- Purpose: the floor of a micro servo's gear room, which sets the spacing of motor, gear pin and sensor shaft.
- Datum: body centre at the floor's underside; y along, z up; mm.
- Case: recess 10.1 x 20.9, corners 1.1, from z 0 up to the rim at z 2.9. Four 1.2 screws pass at x ±4.45, y ±9.85. Below z 0 the sensor's bay is 10 wide and ends at y 10.4; the screws' ports cut off its two far corners, 4.6 from the sensor's axis.
- Motor, y -5.4: front face at z 0, boss 4 across and 0.6 high; its can reaches y -0.4.
- Gear pin, y -0.3: 1 across, lower end at z 0.
- Sensor, y 5.4: body 8 across, front at z -1.3, key 4.6 wide toward the motor; 1.5 shaft pushing sideways with up to 60 N.
- Gears start at z 0.95: up to 9.1 across on the pin; on the shaft a 2.2 hub, then 9.64 across from z 1.8.
- Top cover: inner faces at x ±5.05, y ±10.45, to be centred from here. A boss fills each corner, out to 1.2 from its screw's axis.
- 50,000 a year.

Three axes must keep their distances, so one piece holds all three. It is injection moulded in PA6-GF30. The shaft's journal (1.53 mm) and the motor's seat (4.02 mm) are then reamed in a jig that locates on the moulded pin seat.

The plate is 0.8 mm thick, with 0.15 mm bosses that lift the gears off it. A boss under the shaft extends the journal to about 1.95 mm of full bore, so 60 N gives 60 / (1.5 x 1.95) = 21 MPa. A rib runs from that boss to just under the pin, which stands on its end. It stops 0.2 mm short of the motor.

A keyed ring underneath holds the sensor against turning.

Above the plate, a wall round the motor's end and two corner posts fill the recess where the gears leave room. Their tips rise 0.8 mm past the rim and centre the top cover. The corners are notched for the screws.

CAD program (build123d, mm):

```python
"""Gear deck. stock: what the moulding leaves on the diameter of the two seats that are reamed."""

from collections import namedtuple
from math import atan2, copysign, degrees
from build123d import *

WIDTH = 12
LENGTH = 22.8
UPPER_JOINT = 17
EDGE = 0.2
WALL, CASE_WALL = 0.8, 1
FIT = 0.05  # a side, at spigots and pockets
BAY_R = WIDTH / 2 - CASE_WALL
ROOM_R = BAY_R + FIT
MOTOR_CENTRES, PIN_CENTRES = 5.1, 5.7
Stage = namedtuple("Stage", "module angle pinion wheel shift pinion_tip wheel_tip centres toward")  # the pinion's shift, and its way to the wheel
STAGES = [
    Stage(0.15, 20, 10, 58, 0.5, 1.92, 8.88, MOTOR_CENTRES, 90),
    Stage(0.2, 20, 10, 47, 0.5, 2.56, 9.64, PIN_CENTRES, 90),
    Stage(0.2, 20, 13, 44, 0.4, 3.14, 9.1, PIN_CENTRES, 270),
    Stage(0.3, 25, 9, 28, -0.15, 3.26, 9.3, PIN_CENTRES, 90),  # the steel pinion gives up thickness to the nylon teeth
]
OUTPUT_Y = 5.4
PIN_Y = OUTPUT_Y - PIN_CENTRES
MOTOR_Y = PIN_Y - MOTOR_CENTRES
DECK_Z = 14.1
THRUST = 0.15
PIN_D = 1
SHAFT_D = 1.5
RUN = 0.03
SLIP = 0.02
BREAK = 0.1  # chamfer on small edges
HUB_D = 2.2  # the second gear's hub and the thrust bosses
SCREW_X = 4.45
SCREW_Y = 9.85
PORT_D = 1.4
SCREW_BOSS_R = 1.2
SCREWS = [(sx * SCREW_X, sy * SCREW_Y) for sx in (-1, 1) for sy in (-1, 1)]
RELIEF = 2.9
SPIGOT_HEIGHT = 0.8
SLIT = 0.9
DECK_RIM = UPPER_JOINT + SPIGOT_HEIGHT
REBATE_R = 1.1
DECK_WALL_Y, DECK_NIB = -2.6, 2.3  # end of the wall round the motor; start of the two corner posts, from the output axis
JOURNAL_D, JOURNAL_DROP, POCKET_DEPTH, POCKET_GAP = 3.2, 1.2, 2.7, 4.2
DECK_GATE_Y, DECK_GATE_D = -9.4, 1.6
VOID_R, GLUE_LINE = 0.4, 0.1  # corner radius of the cover's room; how far the rib ends short of the pin's axis
MOTOR_BOSS_D = 4
REAMED_SEATS = [(OUTPUT_Y, -JOURNAL_DROP, SHAFT_D + RUN), (MOTOR_Y, 0, MOTOR_BOSS_D + SLIP)]  # in the deck: y, mouth, diameter
POT_D = 8
POT_KEY = 4.6
UP = (Align.CENTER, Align.CENTER, Align.MIN)
DOWN = (Align.CENTER, Align.CENTER, Align.MAX)


def level(z):
    return Plane.XY.offset(z)


def stadium(r):
    """Round ends, concentric with the output and the motor."""
    with BuildSketch() as outline:
        SlotCenterToCenter(2 * OUTPUT_Y, 2 * r, rotation=90)
    return outline.sketch


def corners(r):
    """The four corners of the case, out to r from their screws."""
    with BuildSketch() as blocks:
        for x, y in SCREWS:
            with Locations((x + copysign(RELIEF, x), y + copysign(RELIEF, y))):
                RectangleRounded(2 * (RELIEF + r), 2 * (RELIEF + r), r)
    return blocks.sketch


def inside(grow=0):
    with BuildSketch() as outline:
        Rectangle(2 * (ROOM_R + grow), 2 * (OUTPUT_Y + ROOM_R + grow))
    return outline.sketch


def cover_room():
    """The room in either cover, between its four screw bosses."""
    walls, bosses = inside(), corners(SCREW_BOSS_R)
    with BuildSketch() as outline:
        add(walls)
        add(bosses, mode=Mode.SUBTRACT)
        fillet(outline.vertices().filter_by(lambda v: abs(v.X) > ROOM_R - FIT or abs(v.Y) > OUTPUT_Y + ROOM_R - FIT), VOID_R)
    return outline.sketch


def screw_port(x, y):
    """At a case screw, with its x axis pointing at the nearer end's centre."""
    centre = OUTPUT_Y if y > 0 else MOTOR_Y
    return Location((x, y), degrees(atan2(centre - y, -x)))


stock = 0

flush, rim, thrust = UPPER_JOINT - DECK_Z, DECK_RIM - DECK_Z, WALL + THRUST
notches, tray = corners(PORT_D / 2 + BREAK), stadium(BAY_R - WALL)
spigot, far_ports = offset(cover_room(), -FIT), [screw_port(x, y) for x, y in SCREWS if y > 0]
with BuildSketch() as plate:
    RectangleRounded(2 * BAY_R, 2 * (OUTPUT_Y + BAY_R), REBATE_R)
    add(notches, mode=Mode.SUBTRACT)
with BuildSketch() as walls:
    with Locations((0, DECK_WALL_Y)):
        Rectangle(WIDTH, LENGTH, align=(Align.CENTER, Align.MAX))
    with Locations(*[(side * (DECK_NIB + WIDTH / 2), OUTPUT_Y + DECK_NIB) for side in (-1, 1)]):
        Rectangle(WIDTH, WIDTH, align=(Align.CENTER, Align.MIN))
    add(plate.sketch, mode=Mode.INTERSECT)
    add(tray, mode=Mode.SUBTRACT)
    with Locations((0, OUTPUT_Y)):
        Circle(STAGES[1].wheel_tip / 2 + EDGE, mode=Mode.SUBTRACT)
with BuildPart() as deck:
    extrude(plate.sketch, amount=WALL)
    chamfer(deck.edges().group_by(Axis.Z)[0], BREAK)
    # A wall round the motor's end and a post in each far corner, whose tips centre the top cover
    with BuildSketch(level(WALL)):
        add(walls.sketch)
    extrude(amount=flush - WALL)
    with BuildSketch(level(flush)):
        add(walls.sketch)
        add(spigot, mode=Mode.INTERSECT)
        with Locations(*far_ports):
            Rectangle(POT_D, 2 * SLIT, mode=Mode.SUBTRACT)
    extrude(amount=SPIGOT_HEIGHT)
    chamfer(deck.edges().group_by(Axis.Z)[-1], EDGE)
    # Post under the pin gate
    with Locations((0, DECK_GATE_Y, WALL)):
        Cylinder(DECK_GATE_D / 2, rim - WALL, align=UP)
    # Thrust bosses; under them the journal's boss, and a rib from it on whose end the gear pin stands
    with Locations((0, PIN_Y, WALL), (0, OUTPUT_Y, WALL)):
        Cylinder(HUB_D / 2, THRUST, align=UP)
    with BuildSketch():
        with Locations((0, OUTPUT_Y)):
            Circle(JOURNAL_D / 2)
            Rectangle(PIN_D + 2 * EDGE, PIN_CENTRES - GLUE_LINE, align=(Align.CENTER, Align.MAX))
    extrude(amount=-JOURNAL_DROP)
    # Keyed pocket of the potentiometer, open at the screw ports
    with BuildSketch():
        with Locations((0, OUTPUT_Y)):
            Circle(POT_D / 2 + FIT + WALL)
            Circle(POT_D / 2 + FIT, mode=Mode.SUBTRACT)
            Rectangle(POT_KEY + 2 * FIT, POT_D, align=(Align.CENTER, Align.MAX), mode=Mode.SUBTRACT)
        with Locations(*far_ports):
            Rectangle(POT_D, POCKET_GAP, mode=Mode.SUBTRACT)
    extrude(amount=-POCKET_DEPTH)
    with Locations((0, OUTPUT_Y, -POCKET_DEPTH)):
        Cone(POT_D / 2 + FIT + EDGE, POT_D / 2, EDGE + FIT, align=UP, mode=Mode.SUBTRACT)
    # Journal of the potentiometer's shaft, seat of the motor's boss, seat of the gear pin
    for y, z, d in REAMED_SEATS:
        with Locations((0, y, z)):
            Cylinder((d - stock) / 2, thrust - z, align=UP, mode=Mode.SUBTRACT)
            Cone(d / 2 + EDGE, d / 2 - 2 * EDGE, 3 * EDGE, align=UP, mode=Mode.SUBTRACT)
    with Locations((0, PIN_Y, thrust)):
        Cylinder(PIN_D / 2, thrust, align=DOWN, mode=Mode.SUBTRACT)
        Cone(PIN_D / 2 - BREAK, PIN_D / 2 + BREAK, 2 * BREAK, align=DOWN, mode=Mode.SUBTRACT)

result = deck.part
```
